A ring of LEDs glows under the round deck of a restaurant robot, and this part covers it and spreads its light into the slot below. All sizes are from the deck's underside and centre. The LED ring is 204 mm outside, 184 mm inside and 2 mm thick. Holes of 3.4 mm for fixing from above go through the 4 mm deck at 100 mm by 100 mm in each quadrant. Within 150 mm of the centre, screw heads up to 3.3 mm high stand out of the deck inside and outside the ring, the furthest at 119 mm, and stud ends 2 mm long as far out as 147 mm. Loudspeaker openings begin 158 mm from the centre. A laser scanner ends 16 mm below the deck and must keep its view. It carries only its own weight, indoors, and is wiped clean. Yearly need: 1,000.

A narrow ring would hide the LEDs but leave screw heads and studs in sight. I make a closed shallow dish that covers them all: 310 mm across at the deck, which clears the speaker openings by 3 mm.

It is 9 mm deep, so 7 mm remain above the scanner. With a 2.5 mm wall the room inside is 6.5 mm, enough for the 3.3 mm heads, and the LEDs sit 4.5 mm from the floor of the dish. Whether that blurs single LEDs well enough is to be tested.

Opal polycarbonate spreads the light and takes thread-forming screws without the cracking that acrylic is prone to. Four bosses, 6.5 mm across, stand on the floor of the dish and end level with its rim. Each has a cored hole for a 2.9 mm screw.

The dish is injection moulded. Its side leans in by 3 mm over its depth, which lets it leave the mould easily, and its lower edge is rounded.

The model, in CadQuery:

```python
"""Slot diffuser."""

import cadquery as cq

THIN_WALL = 2.5
PILOT = {2.2: 1.7, 2.9: 2.3, 3.5: 2.8, 4.2: 3.3}  # cored holes for thread-forming screws
GLOW_R, GLOW_H, GLOW_SCREW_XY = 155, 9, 100  # diffuser of the slot light


def boss(d, height, pilot):
    """A drafted boss that stands on z = 0, d across at its tip, with a cored hole."""
    return (
        cq.Workplane("XZ")
        .polyline(
            [
                (pilot / 2 - 0.009 * height, 0),
                (d / 2 + 0.012 * height, 0),
                (d / 2, height),
                (pilot / 2, height),
            ]
        )
        .close()
        .revolve(360, (0, 0), (0, 1))
    )


def glow_body(inset=0):
    top = 1 if inset else 0
    return (
        cq.Workplane("XZ")
        .polyline(
            [
                (0, inset - GLOW_H),
                (GLOW_R - 3 - inset, inset - GLOW_H),
                (GLOW_R - inset, top),
                (0, top),
            ]
        )
        .close()
        .revolve(360, (0, 0), (0, 1))
        .faces("<Z")
        .edges()
        .fillet(4 - inset)
    )


def make_slot_diffuser():
    dish = glow_body().cut(glow_body(THIN_WALL))
    screw_boss = boss(6.5, GLOW_H - THIN_WALL, PILOT[2.9]).val()
    bosses = (
        cq.Workplane("XY", origin=(0, 0, THIN_WALL - GLOW_H))
        .rarray(2 * GLOW_SCREW_XY, 2 * GLOW_SCREW_XY, 2, 2)
        .eachpoint(lambda loc: screw_boss.moved(loc), True)
    )
    return dish.union(bosses)


result = make_slot_diffuser()
```
